- The moving half of a camera tilt on a drone, set by hand from 20° down to 40° up.
- Datum: the tilt axis with the camera level; y aft, z up.
- Fixed base: 26 mm wide between its outer faces. On each side a shoulder screw, 5 mm across and 5 long, is the pivot. A disc spring 0.9 mm high sits under one head.
- Base lock holes: M3, every 7.5° from 30° before to 30° behind straight down, alternately at radius 22.5 and 17.3 mm.
- Base end stops: they meet a flat at z 5.5.
- Camera plate: lies at z 10.5, with screw holes at x ±5, y -29 and 6. A strap 20 wide and 1.6 mm thick passes under it at y -13.
- Load: 45 N from the camera, up to 67 mm ahead of the axis, so 3 N m.
- Dust, vibration. 100 a year.

Two cheeks straddle the base with 0.05 mm of play a side. They are 4.1 mm thick, which leaves the spring its 0.9 mm under a 5 mm shoulder.

Each cheek has one lock hole at each radius, on one line 10° off square. That line points straight down at 10° up, the middle of the range. At every 7.5° step one of the two holes meets a thread in the base. In the worst case the lock screws take 3 N m / 17.3 mm = 173 N, or 87 N each.

The web between the cheeks is 5 mm thick, from z 5.5 to 10.5. Its underside is the flat that meets the stops, so the range needs no extra part. It is tapped M3 for the camera plate. A channel 25 mm wide and 2.5 deep lets the strap pass under the plate.

I mill it from 6061-T6, which holds threads and the close fit of the cheeks.

The model, in CadQuery:

```python
"""Tilt cradle."""

import math
import cadquery as cq

M3 = 3
BOLT_HOLE = 3.2
STRAP_W = 20
STRAP_T = 1.6
PIVOT_D = 5
TILT = 10
INDEX_RADII = (22.5, 17.3)  # two staggered rows
BASE_X = 13
CRADLE_PLAY, CRADLE_CHEEK, CRADLE_UNDER, CRADLE_T = 0.05, 4.1, 5.5, 5
CRADLE_X = BASE_X + CRADLE_PLAY + CRADLE_CHEEK
CRADLE_FROM, CRADLE_TO = -34, 12
CRADLE_SCREWS = [(x, y) for x in (-5, 5) for y in (-29, 6)]
H_PLATE = CRADLE_UNDER + CRADLE_T
CAMERA_STRAP_YS = (-70, -13)


def sin(angle):
    return math.sin(math.radians(angle))


def cos(angle):
    return math.cos(math.radians(angle))


def outline(corners):
    """A face from corners (x, y) or (x, y, radius)."""
    face = cq.Sketch().polygon([c[:2] for c in corners + corners[:1]])
    for x, y, radius in (c for c in corners if len(c) > 2):
        face = face.reset().vertices(cq.selectors.NearestToPointSelector((x, y, 0))).fillet(radius)
    return face.reset()


def index_spot(radius, angle):
    return -radius * sin(angle), -radius * cos(angle)


def cradle_side():
    y, z = index_spot(INDEX_RADII[0] + 5, -TILT)
    strap, half, channel = CAMERA_STRAP_YS[1], STRAP_W / 2 + 2.5, H_PLATE - STRAP_T - 0.9
    return outline([(CRADLE_FROM, H_PLATE), (CRADLE_FROM, CRADLE_UNDER - 2, 1), (-13, -3, 10), (y - 7, z - 1, 5), (y + 6, z + 1, 5), (CRADLE_TO, CRADLE_UNDER - 2, 3), (CRADLE_TO, H_PLATE),
                    (strap + half, H_PLATE), (strap + half, channel, 2.1), (strap - half, channel, 2.1), (strap - half, H_PLATE)])


cradle = cq.Workplane("YZ").placeSketch(cradle_side()).extrude(CRADLE_X, both=True)

# room for the base between the cheeks
cradle = cradle.cut(
    cq.Workplane("XY", origin=(0, 0, CRADLE_UNDER - 40))
    .box(2 * (BASE_X + CRADLE_PLAY), 100, 40, centered=(True, True, False))
)

cradle = (
    cradle.copyWorkplane(cq.Workplane("XY", origin=(0, 0, H_PLATE)))
    .pushPoints(CRADLE_SCREWS)
    .hole(M3)
)

cheek = cq.Workplane("YZ", origin=(CRADLE_X, 0, 0))
cradle = cradle.copyWorkplane(cheek).pushPoints([(0, 0)]).hole(PIVOT_D)
cradle = (
    cradle.copyWorkplane(cheek)
    .pushPoints([index_spot(radius, -TILT) for radius in INDEX_RADII])
    .hole(BOLT_HOLE)
)

result = cradle
```
